This part closes the rear end of a dry electric motor housing that works 30 m under water.

- Housing: a tube, 120 bore and 128 outside, with a ramped mouth for an O-ring of 2.5 cord.
- Four M6 tie rods on a 145 circle clamp the whole housing together.
- The cable's underwater connector screws in on the motor's axis. It has an M20 x 1.5 thread 12 long, a hexagon 27 across flats, and a face seal.
- A second opening, M12 x 1.5, is needed for a pressure test. Its plug seals on an 18 mm washer.
- The housing is earthed here by a ring terminal on an M4 screw, inside.
- Slack leads lie in loops 95 across, right under this part.
- Load: 3 bar from outside. 240 a year.

The tie rods run outside the tube, so the cap needs a 160 mm flange. A spigot, 119.9 across and 12 long, goes into the bore and carries the O-ring in a groove. Water pressure then pushes the cap home.

The floor is 14 mm thick. The connector's 12 mm thread sets this, not the pressure: 3 bar on a disc of 60 mm radius gives 7 MPa, perhaps twice that round the central hole. It also lets the M4 earth thread end blind, with about 3 mm left, so there is no leak path.

The spigot is hollowed to 106, 8 deep, which makes room for the loops of slack. It leaves 5 mm of wall under the O-ring's groove.

The test port is 34 off the axis, clear of the connector's hexagon.

I turn it from 6061 bar, drill the holes in a jig and hard anodise it. The earth's seat is masked, and so is the flange's face where the tube's bare end meets it: anodising insulates, and the rest of the housing is earthed through that joint. Both are greased.

The part in FreeCAD (millimetres):

```python
"""Motor cap. z runs aft along the motor's axis from the face of its front flange; the tube ends at CAP_Z, and the cap's outer face looks up."""

import math
import FreeCAD as App
import Part
from FreeCAD import Vector

FLANGE_T = 12
BORE_D = 120
SPIGOT_L = 12
SPIGOT_PLAY = 0.1
GROOVE_W = 3.4
GROOVE_DEEP = 2
SHIELD_Z = 140
SHIELD_T = 6
CAP_Z, CAP_T, CAP_D, CAP_RECESS, PORT_R = 271, 10, 160, (106, 8), 34
TIE_PCD = 145
TIE = 6
MOTOR_SOCKET = (20, 12, 27, 8, 22, 16)
THREAD_PITCH = {3: 0.5, 4: 0.7, 5: 0.8, 6: 1, 8: 1.25, 10: 1.5, 20: 1.5}  # M20 is fine
THREAD_DEPTH = {"spring post": 13, "wheel axle": 17, "stud": 48, "stop": 28, "drive shaft": 23, "tie rod": 10.5, "brake": 12, "earth": 8, "board": 7, "pot": 16}
CLEAR = {3: 3.4, 4: 4.5, 5: 5.5, 6: 6.6, 8: 9, 10: 11, 12: 13.5}


def sin(angle):
    return math.sin(math.radians(angle))


def cos(angle):
    return math.cos(math.radians(angle))


def ring_of(diameter, count, first=0):
    return [(diameter / 2 * cos(first + 360 * k / count), diameter / 2 * sin(first + 360 * k / count)) for k in range(count)]


TIE_RODS = ring_of(TIE_PCD, 4)


def rod(d, z0, z1, spot=(0, 0)):
    return Part.makeCylinder(d / 2, z1 - z0, Vector(spot[0], spot[1], z0))


def groove(d, z0, width, outside):
    return rod(outside + 2, z0, z0 + width).cut(rod(d, z0, z0 + width))


def tapped(d, depth, z, spot=(0, 0), beyond=3):
    """Blind tapped hole that enters at z and runs up: the thread, some pitches of core hole beyond it, the drill's point."""
    core, drilled = (d - THREAD_PITCH[d]) / 2, depth + beyond * THREAD_PITCH[d]
    thread = rod(d, z, z + depth, spot)
    core_hole = rod(2 * core, z + depth, z + drilled, spot)
    point = Part.makeCone(core, 0, 0.6 * core, Vector(spot[0], spot[1], z + drilled))
    return thread.multiFuse([core_hole, point])


def lead_in(shape, *rims, size):
    """Chamfers the rims given as (diameter, z)."""
    circles = [e for e in shape.Edges if isinstance(e.Curve, Part.Circle) and abs(e.Curve.Center.x) + abs(e.Curve.Center.y) < 1e-3]
    return shape.makeChamfer(size, [e for e in circles if any(abs(2 * e.Curve.Radius - d) + abs(e.Curve.Center.z - z) < 1e-3 for d, z in rims)])


SPIGOT_D = BORE_D - SPIGOT_PLAY
BORE_CORDS = (FLANGE_T + SPIGOT_L / 2, SHIELD_Z - SPIGOT_L / 2, SHIELD_Z + SHIELD_T + SPIGOT_L / 2, CAP_Z - SPIGOT_L / 2)
PORTS = dict(plug=(0, PORT_R), earth=(0, -PORT_R))


def cord_groove(d, z):
    return groove(d - 2 * GROOVE_DEEP, z - GROOVE_W / 2, GROOVE_W, d)


CAP_FLOOR = CAP_Z - SPIGOT_L + CAP_RECESS[1]

first, last = CAP_Z - SPIGOT_L, CAP_Z + CAP_T
part = rod(CAP_D, CAP_Z, last).fuse(rod(SPIGOT_D, first, CAP_Z)).removeSplitter()
part = part.cut(rod(CAP_RECESS[0], first, CAP_FLOOR))
part = lead_in(part, (CAP_D, CAP_Z), (CAP_D, last), (SPIGOT_D, first), size=0.8)
part = part.cut(cord_groove(BORE_D, BORE_CORDS[3]))
for spot in TIE_RODS:
    part = part.cut(rod(CLEAR[TIE], CAP_Z, last, spot))
part = part.cut(rod(MOTOR_SOCKET[0], CAP_FLOOR, last))  # M20 x 1.5, on the motor's axis
part = part.cut(rod(12, CAP_FLOOR, last, PORTS["plug"]))  # M12 x 1.5
part = part.cut(tapped(4, THREAD_DEPTH["earth"], CAP_FLOOR, PORTS["earth"]))

result = part.removeSplitter()
Part.show(result)
```
